The charging dock of a floor robot hides three infrared lamps in a small tower. We need the tower's window: black to the eye, clear to infrared, and glossy. One per dock, 50,000 docks a year.

Datum: the wall is y = 0, the room lies toward −y, z up from the floor.

- The cover leaves an opening from z = 20 to 57.6 and x = ±70, which wraps round the front and both slanting flanks. It narrows toward the wall by 0.6° a side, and has these sizes at the cover's back wall, y = −2.4, where a fillet of 1 runs all round. Jambs of the cover close its sides from there forward to about y = −5.
- Edge of the plinth below: front at y = −27.6 between rounded corners near x = ±53, flanks running back to about (±70, −6). The roof's edge above lies at y = −26.2.
- The lamps' black screen inside reaches y = −21.7, up to z = 38.

It is put in from the front and must not stand proud of plinth or roof, as the robot nudges the dock. Shoes and mops will hit it too.

Smoked polycarbonate looks black, passes infrared and survives a kick, so the window is one moulding in that.

It wraps round front and flanks in a single piece, with corners of radius 9. The wall is 2 thick in front, up to 2.4 on the slanting flanks and 3 where these turn straight back. Its front leans back 2.5°, from y = −27.0 at the plinth to −25.3 at the roof. It thus lies 0.6 behind the plinth's edge and 0.9 behind the roof's, and a nudge meets the cover first.

Its inner face is about 2.5 clear of the lamps' screen at z = 38. Flanks that end at y = −6.2 are too short: between each end and the cover's jamb a slit stays open, about 1 wide at the plinth and over 3 at the roof, and a wet mop drips through it into the tower. So both flanks run on, straight back, to the back wall at y = −2.4, with their ends chamfered by about 1.2 to clear the fillet there. The ends are glued to that wall too, as the chamfer leaves a hole of about 0.6 over the fillet at the foot of each, where the water runs down. They also stop the window at its right depth: they meet the wall at the foot, and their draft of 0.6° takes them 0.4 off it at the roof, which the glue fills.

The upper and lower edges are glued into the cover's opening. Exactly its size would leave no room for glue or for the scatter of two mouldings: in the opening's taper, a window 0.1 too high then sticks nearly 5 short of its place and stands proud. So both edges are cut back by 0.3. The lean also serves as draft, so the piece leaves a plain mould that parts at the lower edge. The gate is on that edge too, in the middle of the front. Its stub of up to 0.5 would foul the plinth, so the edge has a notch there, 6 wide and 0.5 deep beyond the cut of 0.3, which the glue then fills.

The part in build123d (millimetres):

```python
"""Dock window."""

import math
from build123d import *

DRAFT = 0.6
VESTIGE = 0.5  # room over the stub of the gate
DOCK_W = 146
DOCK_BACK = 5
Z_PLINTH = 20
Z_ROOF = 57.6
TOWER_X, TOWER_Y, TOWER_LEAN = 53, -27, 2.5  # front corner of the tower
Y_WALL = -2.4  # the cover's back wall, to which the flanks' ends are glued
GLUE_GAP = 0.3  # along the upper and lower edges, for glue and the scatter of two mouldings
END_CHAMFER = 1.2  # clears the fillet of 1 round the back wall
GATE_W = 6  # width of the notch for the gate's stub
FLARE = (Y_WALL - TOWER_Y) * math.tan(math.radians(DRAFT))  # how far each side of the opening widens from the back wall to the front


def flat_face(edges):
    face = Face(Wire(edges))
    return face if face.normal_at().Z > 0 else -face


def outline(*corners):
    """A sketch through corners (x, y), or (x, y, radius) where one is rounded."""
    points, runs = [Vector(c[0], c[1]) for c in corners], []
    for k, (corner, p) in enumerate(zip(corners, points)):
        r = corner[2] if len(corner) > 2 else 0
        a, b = (points[k - 1] - p).normalized(), (points[(k + 1) % len(points)] - p).normalized()
        half = math.radians(a.get_angle(b)) / 2
        runs.append([p + a * (r / math.tan(half)), p + (a + b).normalized() * (r / math.sin(half) - r), p + b * (r / math.tan(half))] if r else [p])
    edges = []
    for run, following in zip(runs, runs[1:] + runs[:1]):
        if len(run) > 1:
            edges.append(Edge.make_three_point_arc(*run))
        if (run[-1] - following[0]).length > 1e-6:
            edges.append(Edge.make_line(run[-1], following[0]))
    return flat_face(edges)


def symmetric(*half):
    """An outline through these corners and their mirror images."""
    return outline(*half, *[(-c[0], *c[1:]) for c in half[::-1]])


def rect(x0, x1, y0, y1, r=0):
    return outline((x0, y0, r), (x1, y0, r), (x1, y1, r), (x0, y1, r))


def prism(sketch, z0, z1, angle=DRAFT, on=Plane.XY):
    """Extrudes sketches from z0, where they have their size, to z1; they narrow on the way by the draft angle."""
    solids = []
    for face in [f for s in (sketch if isinstance(sketch, list) else [sketch]) for f in s.faces()]:
        with BuildPart() as body:
            extrude(Pos(0, 0, z0) * face, z1 - z0, dir=(0, 0, 1))
            if angle:
                draft(body.faces().filter_by(lambda f: abs(f.normal_at().Z) < 0.1), Plane((0, 0, z0), z_dir=(0, 0, z1 - z0)), angle)
        solids.append(on.location * body.part.solid())
    return solids


def pad(sketch, z0, z1, angle=DRAFT, on=Plane.XY):
    add(prism(sketch, z0, z1, angle, on))


def keep(sketch, z0, z1, angle=DRAFT, on=Plane.XY):
    add(prism(sketch, z0, z1, angle, on), mode=Mode.INTERSECT)


def tower_plan(inset=0, back=0, flank=0):
    """The tower's outline: a trapezoid with round front corners."""
    half = [(DOCK_W / 2 - 2 - flank, -back), (DOCK_W / 2 - 2.1 - flank, -DOCK_BACK - 1), (TOWER_X - 0.5 * inset, TOWER_Y + inset, 9 - inset)]
    return symmetric(*half)


def side_view():
    """The opening between plinth and roof, seen from the side, less the room for glue, and chamfered at the back wall."""
    low, high, end = Z_PLINTH + GLUE_GAP, Z_ROOF - GLUE_GAP, Y_WALL - END_CHAMFER
    return outline((TOWER_Y, low - FLARE), (end, low), (Y_WALL, low + END_CHAMFER), (Y_WALL, high - END_CHAMFER), (end, high), (TOWER_Y, high + FLARE))


def ends_plan():
    """What lies ahead of the back wall. Its corners chamfer the flanks' outer edges, up to where the lean clears the fillet."""
    x = DOCK_W / 2 - 4.4
    return symmetric((x, Y_WALL), (x + 30, Y_WALL - 30), (x + 30, -100))


def window_room():
    return prism(tower_plan(2, -2, 4.2), Z_PLINTH - 1, Z_ROOF + 1, TOWER_LEAN)


with BuildPart() as window:
    pad(tower_plan(0, 0, 1.2), Z_PLINTH - 1, Z_ROOF + 1, TOWER_LEAN)
    add(window_room(), mode=Mode.SUBTRACT)
    keep(side_view(), -100, 100, 0, Plane.YZ)
    keep(ends_plan(), Z_PLINTH - 1, Z_ROOF + 1)
    add(prism(rect(-GATE_W / 2, GATE_W / 2, TOWER_Y - 1, TOWER_Y + 4), Z_PLINTH - 1, Z_PLINTH + GLUE_GAP - FLARE + VESTIGE, 0), mode=Mode.SUBTRACT)  # notch for the gate's stub

result = window.part
```
